This plate carries a servo motor on the back of a robot arm's reducer and closes the reducer's grease room. Datum: back face of the reducer's flange, z toward the motor.

- Reducer: flange Ø328, spigot Ø280 standing 12 mm high, sixteen M12 on Ø304 that also clamp the reducer. An O-ring, 284 × 2.5, lies in the flange's back face inside the bolts and seals against the plate. Its turning carrier reaches z 14.
- Motor: face at z 50, 180 square, pilot Ø114.3 × 4, four M12 on Ø200.
- A Ø52 gear hub on the motor's shaft passes through the middle. Grease must not reach the motor.
- Grease needs a way in and a vent, both reachable with the motor on.
- Load: a 27.5 kg motor, centre of mass about 120 mm out, and 88 N·m at peak.
- Dusty hall; 1,200 a year.

Motor and reducer must share one axis, so one rigid piece holds both pilots. Strength is no issue: 88 N·m is 220 N at each motor screw. I cast it in ductile iron, which gives the recess and the raised motor pad without cutting them from a 50 mm disc.

The recess floor is at z 18, 4 mm clear of the carrier. That leaves a web of 20 mm outside the motor pad and 32 mm under it. The motor's threads are blind, with nearly 6 mm of iron behind them, so they don't leak grease.

A 52 × 72 × 8 shaft seal sits behind the motor pilot and runs on the gear hub. Two M10 ports stand opposite each other on Ø236, between the motor's square and the ring of reducer bolts. Each has a Ø24 spot face for its sealing ring.

CAD program (FreeCAD, mm):

```python
"""Motor plate. z = 0 is the motor's face, so every z here is 50 less than in the brief."""

import math

import FreeCAD as App
import Part
from FreeCAD import Vector

DRAFT = 1.5
STOCK, OVERRUN = 4, 2  # on machined faces of castings, and how far the cutter passes their edge
LEAD = 1
PITCH = {3: 0.5, 4: 0.7, 5: 0.8, 6: 1, 8: 1.25, 10: 1.5, 12: 1.75, 14: 2, 16: 2, 20: 2.5, 24: 3}
TAP_DRILL = {3: 2.5, 4: 3.3, 5: 4.2, 6: 5, 8: 6.8, 10: 8.5, 12: 10.2, 14: 12, 16: 14, 20: 17.5, 24: 21}
CLEAR = {3: 3.4, 4: 4.5, 5: 5.5, 6: 6.6, 8: 9, 10: 11, 12: 13.5, 16: 17.5, 20: 22, 24: 26}
SINK = {4: 8, 5: 10, 6: 11, 8: 15, 10: 18, 12: 20, 16: 26, 20: 33}
SPOT_FACE = 1.5  # under the sealing ring of a plug or vent
INPUT_SEAL = 72
MOTOR_PILOT = 114.3
MOTOR_CIRCLE = 200
ARM_PILOT = 280
ARM_FLANGE = 328
ARM_CIRCLE = 304
ARM_SCREWS = 16
ARM_BACK = 100
ARM_MOTOR = 150

X, Z = Vector(1, 0, 0), Vector(0, 0, 1)


def around(shape, d, z, angles):
    """Copies of the shape on a circle, at the angles listed."""
    return [shape.translated(Vector(d / 2, 0, z)).rotated(Vector(), Z, a) for a in angles]


def rounded_square(half, r, z):
    """Wire of a square with rounded corners."""
    c = half - r
    m = c + r * math.sqrt(0.5)
    edges = []
    for k in range(4):
        turn = App.Rotation(Z, 90 * k)
        p0, p1, p2, p3 = [turn.multVec(Vector(x, y, z)) for x, y in ((half, -c), (half, c), (m, m), (c, half))]
        edges += [Part.LineSegment(p0, p1).toShape(), Part.Arc(p1, p2, p3).toShape()]
    return Part.Wire(edges)


def spun(profile):
    """The (radius, z) profile revolved about z."""
    points = [Vector(r, 0, z) for r, z in profile]
    return Part.Face(Part.makePolygon(points + points[:1])).revolve(Vector(), Z, 360)


def bore(d, depth):
    """A seat, finished to size, with a lead-in."""
    r = d / 2
    return spun([(0, -depth), (r, -depth), (r, -LEAD), (r + LEAD, 0), (r + LEAD, 0.5), (0, 0.5)])


def stepped(d, depth, top_d, top_depth):
    """A hole that is wider down to top_depth."""
    return spun([(0, -depth), (d / 2, -depth), (d / 2, -top_depth),
                 (top_d / 2, -top_depth), (top_d / 2, 0.5), (0, 0.5)])


def tapped(m, length, through=False):
    """Threads so long, drilled three pitches deeper, or right through a wall of that length."""
    length += 2 * PITCH[m] * through
    return stepped(TAP_DRILL[m], length + (1.5 if through else 3) * PITCH[m], m, length)


def clearing(m, depth, sunk):
    return stepped(CLEAR[m], depth + 2, SINK[m], sunk)


PLATE_RIM, PLATE_SEAT, PLATE_FLOOR = -12, ARM_BACK - ARM_MOTOR, -32


def motor_plate_skin():
    slope = math.tan(math.radians(DRAFT))

    # flange, with draft both ways from the parting
    r, parting = (ARM_FLANGE + 1) / 2, PLATE_FLOOR + 1
    low, high = PLATE_SEAT - STOCK, PLATE_RIM
    flange = spun([(0, low), (r - (parting - low) * slope, low), (r, parting),
                   (r - (high - parting) * slope, high), (0, high)])

    # square boss for the motor
    low, high = PLATE_RIM - 4, STOCK
    inset = (high - low) * slope
    boss = Part.makeLoft([rounded_square(92, 14, low), rounded_square(92 - inset, 14 - inset, high)], True, True)

    # hollow on the reducer's side
    r, low = (ARM_PILOT - 8) / 2, PLATE_SEAT - 10
    height = PLATE_FLOOR - low
    hollow = Part.makeCone(r, r - height * slope, height, Vector(0, 0, low))
    hollow = hollow.makeFillet(3, [e for e in hollow.Edges if e.CenterOfMass.z > PLATE_FLOOR - 1])

    # cored hole for the shaft
    levels = (PLATE_FLOOR - 5, PLATE_FLOOR + 1, 10)
    core = spun([(0, levels[0]), *[(63 / 2 + abs(z - PLATE_FLOOR - 1) / 30, z) for z in levels], (0, levels[-1])])

    return flange.fuse(boss).removeSplitter().cut(hollow).cut(core)


plate = motor_plate_skin()

# reducer face and motor face
side = 2 * (92 + OVERRUN)
plate = plate.cut(Part.makeCylinder((ARM_FLANGE + 8) / 2, STOCK + 2, Vector(0, 0, PLATE_SEAT - STOCK - 2)))
plate = plate.cut(Part.makeBox(side, side, STOCK + 2, Vector(-side / 2, -side / 2, 0)))

# reducer pilot, motor pilot and seal seat
plate = plate.cut(bore(ARM_PILOT, 13).rotated(Vector(), X, 180).translated(Vector(0, 0, PLATE_SEAT)))
plate = plate.cut(bore(MOTOR_PILOT, 6))
plate = plate.cut(bore(INPUT_SEAL, 18).translated(Vector(0, 0, -6)))

# plug seats and grease ports
plug_seat = Part.makeCylinder(24 / 2, SPOT_FACE + 0.5)
grease_port = tapped(10, PLATE_RIM - PLATE_FLOOR, True)
for cutter in (plug_seat, grease_port):
    plate = plate.cut(around(cutter, 236, PLATE_RIM - SPOT_FACE, (90, 270)))

# motor screws
plate = plate.cut(around(tapped(12, 21), MOTOR_CIRCLE, 0, (45, 135, 225, 315)))

# reducer bolts
angles = [k * 360 / ARM_SCREWS for k in range(ARM_SCREWS)]
plate = plate.cut(around(clearing(12, 38 + STOCK, 2), ARM_CIRCLE, PLATE_RIM, angles))

result = plate.removeSplitter()
Part.show(result)
```
